Design the fixed foot of a six-axis robot arm, 1,000 a year. Measure from the mounting face and the vertical joint axis.

- Stand: four M16 bolts on a 270 mm square.
- Reducer: seat 140 mm up, pilot 180 mm reaching 16 mm down, flange 222 mm, eight M10 on 204 mm. The arm is bolted to it from beneath, on a 140 mm circle.
- Arm: a disc 352 mm across turns above, underside at 227.5 mm, or 1.5 mm lower as cast. Tilting moment up to 2,000 N m.
- End stop: a 20 × 65 mm steel pin, pressed in 190 mm behind the axis, stands 35 mm proud from 160 mm up. A crash pushes it sideways with up to 40 kN, 28 mm above its root.
- Cables: a loop of 95 mm radius below the reducer. They enter through a 204 × 130 mm plate, 218 mm behind the axis, centred 86 mm up.
- Battery panel: 60 × 126 mm, upright, with four M4 on 36 × 114 mm. It faces right, 113 mm from the axis, and is centred 182 mm behind it and 86 mm up.
- Floor plate: 292 mm across and 3 mm thick, with four M5 on 277 mm. It closes the foot from below, and neither it nor its screw heads may stand out of the mounting face.

It works indoors, in lint and oil mist.

The stop pin settles the material. Up to 40 kN on a 28 mm lever would split grey iron round the pin's seat, so the base is ductile iron. It is sand cast round one core, with 7 mm walls and 1.2° draft, then machined and painted.

The foot is 342 mm square and 20 mm thick. When 2,000 N m tilt it across a diagonal, the pulling anchor takes 2,000/0.38 = 5.3 kN. A 17 mm shelf carries the reducer and gives its M10 screws their thread. A 260 mm opening below lets in the cable loop and the key for the arm's bolts.

The rim is faced at 224 mm, which leaves 3.5 mm under the disc, or 2 mm if the disc is low. At the rear a box takes the cable plate. The box's roof and boss alone would hold the pin over only 12 mm, so a pad beneath deepens its seat to 31 mm. A 9 mm hole below lets a bent pin be driven out.

The model, in build123d:

```python
"""Base."""

import functools
import math
from dataclasses import dataclass
from build123d import *

DRAFT = 1.2  # degrees on cast faces
LEAD_IN = 0.6  # chamfer at the mouth of a seat
PITCH = {3: 0.5, 4: 0.7, 5: 0.8, 6: 1, 8: 1.25, 10: 1.5, 12: 1.75, 14: 2}
DOWEL_FIT = 0.02  # a reamed hole is so much under a pin that it holds, and over one that it lets in
CENTRE = ((0, 0),)


def sin(degrees):
    return math.sin(math.radians(degrees))


def cos(degrees):
    return math.cos(math.radians(degrees))


def lean(height, draft=DRAFT):
    """What a drafted wall of that height loses."""
    return height * math.tan(math.radians(draft))


def top(z, x=0, y=0):
    return Plane((x, y, z), (1, 0, 0), (0, 0, 1))


def under(z, x=0, y=0):
    return Plane((x, y, z), (1, 0, 0), (0, 0, -1))


def right(y, x=0, z=0):
    return Plane((x, y, z), (1, 0, 0), (0, -1, 0))


def back(x, y=0, z=0):
    return Plane((x, y, z), (0, -1, 0), (-1, 0, 0))


def ring(circle, count, start=0):
    """Spots evenly spaced on a bolt circle of that diameter."""
    return tuple((circle / 2 * cos(start + 360 * k / count), circle / 2 * sin(start + 360 * k / count)) for k in range(count))


def corners(across, along, at=(0, 0)):
    return tuple((at[0] + a * across / 2, at[1] + b * along / 2) for a, b in ((1, 1), (-1, 1), (-1, -1), (1, -1)))


@dataclass(frozen=True)
class Holes:
    """Holes sunk into a face. kind: "flat" (counterbore), "drilled" (through), "tapped" or "reamed" (blind), "tapped through" or "reamed through"."""
    face: Plane
    spots: tuple
    d: float
    depth: float
    kind: str = "drilled"
    fine: float = 0  # pitch of a fine thread

    @property
    def pitch(self):
        return self.fine or PITCH[self.d]

    @property
    def core(self):
        """Tap drill."""
        return round(self.d - self.pitch + 0.001, 1)

    @property
    def drill_depth(self):
        return self.depth + 2 * self.pitch

    def places(self, lift=0):
        return [self.face.location * Pos(u, v, lift) for u, v in self.spots]

    def threads(self):
        return [{"male": False, "d": self.d, "pitch": self.pitch, "from": list(p.position), "to": list(q.position)}
                for p, q in zip(self.places(), self.places(-self.depth))]


def tapped(face, spots, size, depth):
    return Holes(face, spots, size, depth, "tapped")


def tapped_through(face, spots, size, depth, fine=0):
    return Holes(face, spots, size, depth, "tapped through", fine)


@dataclass(frozen=True)
class Notch:
    """A zero notch, milled into a face along its X: from the centre of its round end out into the open."""
    face: Plane
    start: float
    end: float
    width: float
    depth: float


@dataclass(frozen=True)
class Bore:
    """A stepped bore in a face: (diameter, depth) from the mouth inward; a third figure is the lead-in of a seat."""
    face: Plane
    steps: tuple

    def profile(self):
        points, level = [(0, 0)], 0
        for d, depth, *lead in self.steps:
            points += [(d / 2 + lead[0], -level), (d / 2, -level - lead[0])] if lead else [(d / 2, -level)]
            points.append((d / 2, -depth))
            level = depth
        return points + [(0, -level)]


def turn(profile, face=Plane.XY, mode=Mode.ADD):
    """Revolves a profile of (radius, height) about the normal of a face."""
    with BuildSketch(Plane(face.origin, face.x_dir, -face.y_dir)) as half:
        Polygon(*profile, align=None)
    revolve(half.sketch, Axis(face.origin, face.z_dir), mode=mode)


def bore(*bores):
    for one in bores:
        turn(one.profile(), one.face, Mode.SUBTRACT)


def drill(*patterns):
    tools = []
    for holes in patterns:
        profile = [(0, 0), (holes.d / 2, 0), (holes.d / 2, -holes.depth), (0, -holes.depth)]
        if holes.kind == "tapped":  # the tap drill runs on below the thread and ends in its point
            profile[3:] = [(holes.core / 2, -holes.depth), (holes.core / 2, -holes.drill_depth), (0, -holes.drill_depth - 0.18 * holes.core)]
        with BuildPart(mode=Mode.PRIVATE) as tool:
            turn(profile)
        tools += [place * tool.part.solid() for place in holes.places()]
    add(tools, mode=Mode.SUBTRACT)


def outline(points, radius=0):
    """A flat polygon with its corners rounded: one radius, or a third figure at a corner."""
    with BuildSketch(mode=Mode.PRIVATE) as sketch:
        flat = [p[:2] for p in points]
        clockwise = sum(a[0] * b[1] - a[1] * b[0] for a, b in zip(flat, flat[1:] + flat[:1])) < 0
        Polygon(*(flat[::-1] if clockwise else flat), align=None)
        for p in points:
            if r := (p[2] if len(p) > 2 else radius):
                fillet(sketch.vertices().sort_by_distance((p[0], p[1], 0))[0], r)
    return sketch.sketch


def oblong(across, along, radius, at=(0, 0)):
    return outline(corners(across, along, at), radius)


def stadium(u0, u1, radius, v=0):
    """A slot between two centres."""
    with BuildSketch(mode=Mode.PRIVATE) as sketch:
        with Locations(((u0 + u1) / 2, v)):
            SlotCenterToCenter(abs(u1 - u0), 2 * radius)
    return sketch.sketch


def pad(sketch, face, height, draft=0, mode=Mode.ADD):
    """Extrudes a flat sketch from a face; a negative height goes into it."""
    for one in (face * sketch).faces():
        if height * one.normal_at().dot(face.z_dir) < 0:
            one = -one
        extrude(one, amount=abs(height), taper=draft, mode=mode)


def notch(one):
    pad(stadium(one.start, one.end, one.width / 2), one.face, -one.depth, mode=Mode.SUBTRACT)


J1_SEAT_Z = 140
J1_CASE_D = 180
J1_CASE_SPOTS = ring(204, 8, 22.5)
FOOT, FOOT_T, FOOT_CORNER = 342, 20, 30
ANCHORS = Holes(top(FOOT_T), corners(270, 270), 18, FOOT_T)  # four M16 bolts on a 270 square
ANCHOR_SEATS = Holes(top(FOOT_T + 1), ANCHORS.spots, 34, 2.6, "flat")
BASE_R, BASE_WALL, BASE_BAND = 167, 7, 183
BASE_TOP = 224  # the rim is faced with the reducer's seat, 3.5 under the turret's disc, which may lie 1.5 lower as cast
SHELF_T = 17  # carries the J1 reducer
BOX_X, BOX_WIDTH, BOX_TOP = -218, 220, 155  # connector box
BOX_Z = 86
BOX_WINDOW = (172, 100)
BASE_OPENING = 260
LOCATING_HOLES = Holes(top(FOOT_T), corners(200, 316), 8, FOOT_T)  # for dowels in the stand
FLOOR_RECESS = Bore(under(0), ((294, 7),))
FLOOR_TAPS = tapped_through(under(7), ring(277, 4, 45), 5, FOOT_T - 7)
J1_SEAT = Bore(top(J1_SEAT_Z), ((J1_CASE_D, SHELF_T, LEAD_IN),))
J1_SEAT_D = 228
J1_CASE_TAPS = tapped_through(top(J1_SEAT_Z), J1_CASE_SPOTS, 10, SHELF_T)
PLUG_PLATE = (204, 130)
PLUG_PLATE_TAPS = tapped(back(BOX_X, 0, BOX_Z), corners(190, 116), 5, 10)
PANEL_FACE = right(-BOX_WIDTH / 2 - 3, -182, BOX_Z)  # battery panel, behind the anchor's head and washer
PANEL, PANEL_WINDOW = (60, 126), (50, 104)
PANEL_TAPS = tapped(PANEL_FACE, corners(36, 114), 4, 8)
STOP_R = 190  # from the axis
STOP_BOSS_D, STOP_BOSS_TOP, STOP_PAD = 46, 160, (70, 124)  # the pad under the roof: width, underside
STOP_PIN = (20, 65)
BUFFER_H = 35
STOP_SEAT = Holes(top(STOP_BOSS_TOP, -STOP_R), CENTRE, STOP_PIN[0] - DOWEL_FIT, STOP_PIN[1] - BUFFER_H + 1, "reamed")
STOP_KNOCKOUT = Holes(STOP_SEAT.face, CENTRE, 9, STOP_BOSS_TOP - STOP_PAD[1])  # to drive a bent pin out
KEY_NOTCH = 4.8
BASE_NOTCH = Notch(top(BASE_TOP).rotated((0, 0, 180)), 160.5, 166, KEY_NOTCH, 12)
BASE_EARTH_TAP = tapped(under(J1_SEAT_Z - SHELF_T - 3, -102), CENTRE, 4, 8)  # on a bare boss under the shelf


@functools.cache
def base_outside():
    with BuildPart() as base:
        pad(oblong(FOOT, FOOT, FOOT_CORNER), top(0), FOOT_T, DRAFT)
        band = BASE_R - lean(BASE_BAND)
        turn([(0, 0), (BASE_R + 3, 0), (BASE_R + 3, FOOT_T), (BASE_R - 0.5, FOOT_T + 4), (band, BASE_BAND), (band - 1.5, BASE_BAND + 2),
              (band - 2.4, BASE_TOP), (0, BASE_TOP)])
        with BuildPart():  # connector box
            pad(oblong(120, BOX_WIDTH + 4, 10, (BOX_X + 62, 0)), top(0), BOX_TOP, DRAFT)
        pad(oblong(20, PLUG_PLATE[0] + 2, 2, (BOX_X + 10, 0)), top(0), BOX_Z + PLUG_PLATE[1] / 2 + 1)  # seat of the plug plate
        pad(oblong(PANEL[0] + 2, 16, 2, (PANEL_FACE.origin.X, PANEL_FACE.origin.Y + 8)), top(0), BOX_Z + PANEL[1] / 2 + 1)
        turn([(0, 0), (STOP_BOSS_D / 2 + 0.5, 0), (STOP_BOSS_D / 2, STOP_BOSS_TOP - BOX_TOP + 2), (0, STOP_BOSS_TOP - BOX_TOP + 2)],
             top(BOX_TOP - 2, -STOP_R))
    return base.part


@functools.cache
def base_room():
    wall = lambda z: BASE_R - lean(z) - BASE_WALL
    shelf = J1_SEAT_Z - SHELF_T
    with BuildPart() as room:
        turn([(0, 0), (BASE_OPENING / 2, 0), (BASE_OPENING / 2, FOOT_T), (wall(FOOT_T) - 5, FOOT_T), (wall(FOOT_T), FOOT_T + 5), (wall(shelf), shelf),
              (wall(shelf) - 8, shelf + 5),
              (J1_SEAT_D / 2 + 8, shelf + 5), (J1_SEAT_D / 2, shelf), (0, shelf)])
        turn([(0, J1_SEAT_Z), (J1_SEAT_D / 2, J1_SEAT_Z), (J1_SEAT_D / 2 + 4, J1_SEAT_Z - 2), (wall(J1_SEAT_Z) - 5, J1_SEAT_Z - 2),
              (wall(J1_SEAT_Z) - 1, J1_SEAT_Z + 3), (wall(BASE_TOP) - 1.5, BASE_TOP), (0, BASE_TOP)])
        with BuildPart():  # inside of the box, open to the barrel under the shelf
            pad(oblong(110, BOX_WIDTH - 18, 6, (BOX_X + 14 + 55, 0)), top(FOOT_T + 6), BOX_TOP - BASE_WALL - FOOT_T - 6)
            turn([(0, shelf - 2), (BASE_R - 3, shelf - 2), (BASE_R - 3, BOX_TOP), (0, BOX_TOP)], mode=Mode.SUBTRACT)
            pad(oblong(56, STOP_PAD[0], 12, (-STOP_R, 0)), top(STOP_PAD[1]), BOX_TOP - STOP_PAD[1], -10, Mode.SUBTRACT)
        turn([(0, 0), (7, 0), (8, -5), (0, -5)], BASE_EARTH_TAP.face, Mode.SUBTRACT)
        pad(oblong(*BOX_WINDOW, 10), PLUG_PLATE_TAPS.face, -14)
        pad(oblong(*PANEL_WINDOW, 5), PANEL_FACE, -28)
    return room.part


with BuildPart() as base:
    add(base_outside())
    add(base_room(), mode=Mode.SUBTRACT)
    bore(FLOOR_RECESS, J1_SEAT)
    notch(BASE_NOTCH)
    drill(ANCHOR_SEATS, STOP_SEAT)
    drill(ANCHORS, LOCATING_HOLES, FLOOR_TAPS, J1_CASE_TAPS, PLUG_PLATE_TAPS, PANEL_TAPS, STOP_KNOCKOUT, BASE_EARTH_TAP)

result = base.part
```
